This link lets a servo pull back the spring-loaded lock pin of a model car. Datum is the screw on the pin with the pin locked; y runs backward, along the pin's travel, and x toward the servo.

- Pin screw: M4, upright, travels 10 mm along y.
- Horn screw: M4, upright, at x = 14.0, y = 54.3 when locked. It sits 9 mm from the servo's axis at x = 20.1, y = 61, and turns 74° backward.
- At both screws the link lies in a gap of 1.8 mm between a nut and the screw's head, at the same height.

The servo only pulls. When it returns and the pin finds no hole, the pin stays back by up to 10 mm, and the servo must still complete its stroke. With the servo stalled, the pull can reach 120 N. Outdoor use, damp. Make one.

The returning servo must not push on a pin that is held back, so the pin's end gets a slot instead of a hole: 4.2 mm wide for the M4 screw, with 10 mm of free travel. The spring keeps the screw at the slot's front end, which then pulls like a plain eye. The horn's end has a 4.2 mm hole.

I bend the link from 4 mm stainless 304 rod. Both ends are hammered flat to 1.6 mm, which fits the 1.8 mm gap and spreads the metal to 7.8 mm, leaving 1.8 mm beside hole and slot.

A straight link would set the slot 14° off the pin's travel. One bend brings it to about 5°, so the screw slides along it freely. The bend lies 5.5 mm off the line of pull, and 120 x 5.5 / 6.3 = 105 MPa is about half of what 304 yields at. Slot and hole are cut after flattening.

The model, in FreeCAD:

```python
"""Lock link. Both ends are hammered flat; the horn's is drilled, and the pin's is slotted.

Drawn where it lies in the car with the pin locked: the pin's screw stands at x = 5.45, y = 40, and the middle of the link's thickness is at z = 154.7.
"""

import FreeCAD as App
import Part
from FreeCAD import Vector
from math import atan2, cos, degrees, radians, sin, tan

STAY = 4
STAY_R = 8
HORN_TOP = 16.6
LOCK_SERVO = (25.5, 101, 134)
LOCK_HORN = 9
LOCK_HORN_ANGLE = 228
LOCK_PIN_D = 3.9
PIN_LUG_D = 7
PIN_LUG_Y = 40
LINK_BEND, LINK_FLAT, LINK_HOLE, LINK_EYE = (8, 72), 9, 4.2, 4.5
LINK_SLOT = 10  # lost motion at the pin's end
Z = Vector(0, 0, 1)


def polar(radius, angle, centre=(0, 0)):
    return centre[0] + radius * cos(radians(angle)), centre[1] + radius * sin(radians(angle))


def bearing_to(a, b):
    return degrees(atan2(b[1] - a[1], b[0] - a[0]))


LUG_TOP = LOCK_SERVO[2] + HORN_TOP
LINK_Z = LUG_TOP + 3.2 + 0.1 + 0.2 * STAY  # over an M4 jam nut
LINK_ENDS = ((LOCK_PIN_D / 2 + PIN_LUG_D / 2, PIN_LUG_Y), polar(LOCK_HORN, LOCK_HORN_ANGLE, LOCK_SERVO))
LINK_TIPS = [Vector(*polar(LINK_EYE, bearing_to(LINK_BEND, end), end), LINK_Z) for end in LINK_ENDS]
LINK = [LINK_TIPS[0], Vector(*LINK_BEND, LINK_Z), LINK_TIPS[1]]
LINK_WAY = bearing_to(LINK_ENDS[0], LINK_BEND)  # of its slot


def bent(points, d, radius):
    """Round rod along a line of three points, with a bend at the middle one."""
    start, corner, end = points
    u = (start - corner).normalize()
    v = (end - corner).normalize()
    half = u.getAngle(v) / 2
    a = corner + u * (radius / tan(half))
    b = corner + v * (radius / tan(half))
    middle = corner + (u + v).normalize() * (radius / sin(half) - radius)
    path = Part.Wire([
        Part.LineSegment(start, a).toShape(),
        Part.Arc(a, middle, b).toShape(),
        Part.LineSegment(b, end).toShape(),
    ])
    profile = Part.Wire([Part.makeCircle(d / 2, start, corner - start)])
    return path.makePipeShell([profile], True, False)


def slot(separation, width):
    """Outline of a slot along x, centred on the origin; separation is between the centres of its ends."""
    a, r = separation / 2, width / 2
    return Part.Wire([
        Part.LineSegment(Vector(-a, -r, 0), Vector(a, -r, 0)).toShape(),
        Part.Arc(Vector(a, -r, 0), Vector(a + r, 0, 0), Vector(a, r, 0)).toShape(),
        Part.LineSegment(Vector(a, r, 0), Vector(-a, r, 0)).toShape(),
        Part.Arc(Vector(-a, r, 0), Vector(-a - r, 0, 0), Vector(-a, -r, 0)).toShape(),
    ])


LINK_FLATS = (LINK_FLAT + LINK_SLOT, LINK_FLAT)

link = bent(LINK, STAY, STAY_R)
for tip, length in zip((LINK[0], LINK[-1]), LINK_FLATS):
    way = (LINK[1] - tip).normalize()
    end = App.Placement(tip, App.Rotation(Z, way.cross(Z), way, "ZXY"))
    link = link.cut(Part.makeCylinder(STAY, length + 1.2 * STAY, tip, way))

    outline = slot(1.96 * STAY - 0.4 * STAY, 0.4 * STAY)
    outline.rotate(Vector(0, 0, 0), Z, 90)
    outline.translate(Vector(0, 0, length))
    circle = Part.Wire([Part.makeCircle(STAY / 2, Vector(0, 0, length + 1.2 * STAY))])
    neck = Part.makeLoft([outline, circle], True)
    blade = Part.Face(outline).extrude(Vector(0, 0, -length))

    flat = [shape.transformed(end.toMatrix()) for shape in (neck, blade)]
    link = link.multiFuse(flat).removeSplitter()

slot_place = App.Placement(
    Vector(*polar(LINK_SLOT / 2, LINK_WAY, LINK_ENDS[0]), LINK_Z - STAY), App.Rotation(Z, LINK_WAY)
)
pin_slot = Part.Face(slot(LINK_SLOT, LINK_HOLE)).extrude(Vector(0, 0, 2 * STAY))
link = link.cut(pin_slot.transformed(slot_place.toMatrix()))
link = link.cut(Part.makeCylinder(LINK_HOLE / 2, 2 * STAY, Vector(*LINK_ENDS[1], LINK_Z - STAY)))

result = link
Part.show(result)
```
